This is the round wall of the bowl in a spin rinse dryer. A 224 mm rotor turns inside it while discs are rinsed, then dried.

- The axis falls 10° toward the rear, and all water must leave at the rear.
- Datum: the rear seat, a shoulder on the bowl's back with a spigot 279.8 mm across and 2 mm long.
- Front seat: 259 mm ahead, in a mouth ring's recess, 284 mm across and 2 mm deep.
- Two nozzle pads, 32 x 220 mm, are let in 40° either side of the top, from 19 to 239 mm. Their flat inner faces lie 139 mm from the axis.
- A drain trough 50 mm wide is let in along the bottom, from 0 to 245 mm.
- Heating blankets are bonded outside, 30° above and below the horizontal on each side.
- About 5 kg of parts hang on the wall.
- It meets DI water, traces of dilute acid and 82 °C.
- 150 a year.

The wall has to join five welded parts and let no water stand. I make it from 1.9 mm 316L sheet, laser cut flat with its windows, rolled to a 280 mm bore and TIG welded. The windows' blanks stay in on short tabs until the seam is welded, and the stubs are then ground flush. Open windows would leave only 38.8 mm of the 259 mm width across each pad and 13.9 mm across the trough, and the sheet would kink there in the rolls. At 150 a year this needs no mould or press tool.

- **Seam:** it runs along the top, between the pad windows and opposite the trough, so water drains away from it.
- **Trough window:** it runs out through the rear edge. A strip of wall left there would dam water in the lowest corner.
- **Window fit:** each is 0.1 mm wider per side at the bore than the part it takes, which suits a TIG weld.
- **Front band:** 13.9 mm of wall stays whole ahead of the trough and keeps the front edge a closed ring.
- **Strength:** 5 kg at the front end gives 49 N x 0.259 m = 12.7 N m. Even with half the plain tube's section modulus, 59,000 mm³, that is 0.2 MPa.

After welding, the bowl is electropolished for cleaning.

The model, in build123d:

```python
"""Bowl shell. Rolled, with its TIG seam on top.

z runs forward along the axis and is 0 at the mouth ring's front face, so the rear seat lies at z = -277; y points to the top.
"""

import math
from build123d import *

SHEET = 1.9  # 14 gauge
BORE = 280
MOUTH_L = 20
BOWL_L = 275
BOWL_D = BORE + 2 * SHEET
SHELL_LAP, WELD_GAP = 2, 0.1  # the shell sits in the mouth and over the back
SHELL_FRONT, SHELL_REAR = SHELL_LAP - MOUTH_L, -BOWL_L - SHELL_LAP
PAD_W = 32
PAD_L = 220
PAD_W0 = -148
PAD_ANGLE = 40
TROUGH_W = 50
TROUGH_L = 245


def outline(points, plane=Plane.XY):
    """A closed outline; a third number rounds that corner."""
    flat = [p[:2] for p in points]
    clockwise = sum(a[0] * b[1] - b[0] * a[1] for a, b in zip(flat, flat[1:] + flat[:1])) < 0
    with BuildSketch(plane) as sketch:
        Polygon(*(flat[::-1] if clockwise else flat), align=None)
        for p in points:
            if len(p) > 2 and p[2]:
                fillet(sketch.vertices().sort_by_distance((p[0], p[1], 0))[0], p[2])
    return sketch.sketch


def turn(*points, mode=Mode.ADD):
    """Revolves an outline of radii and heights about z."""
    revolve(outline(list(points), Plane.XZ), Axis.Z, mode=mode)


def shell_windows():
    """For the pads and the trough: angle of the middle, angle across, and both ends along the axis."""
    across = [2 * math.degrees(math.asin((wide + 2 * WELD_GAP) / BORE)) for wide in (PAD_W, TROUGH_W)]
    return [(90 + s * PAD_ANGLE, across[0], PAD_W0 - PAD_L / 2 - WELD_GAP, PAD_W0 + PAD_L / 2 + WELD_GAP) for s in (-1, 1)] + [(270, across[1], SHELL_REAR, SHELL_REAR + TROUGH_L + WELD_GAP)]


with BuildPart() as part:
    turn((BORE / 2, SHELL_FRONT), (BOWL_D / 2, SHELL_FRONT), (BOWL_D / 2, SHELL_REAR), (BORE / 2, SHELL_REAR))
    for middle, across, z0, z1 in shell_windows():
        edge = Plane.XZ.rotated((0, 0, middle - across / 2))
        revolve(outline([(BORE / 2 - 1, z0), (BOWL_D, z0), (BOWL_D, z1), (BORE / 2 - 1, z1)], edge), Axis.Z, across, mode=Mode.SUBTRACT)

result = part.part
```
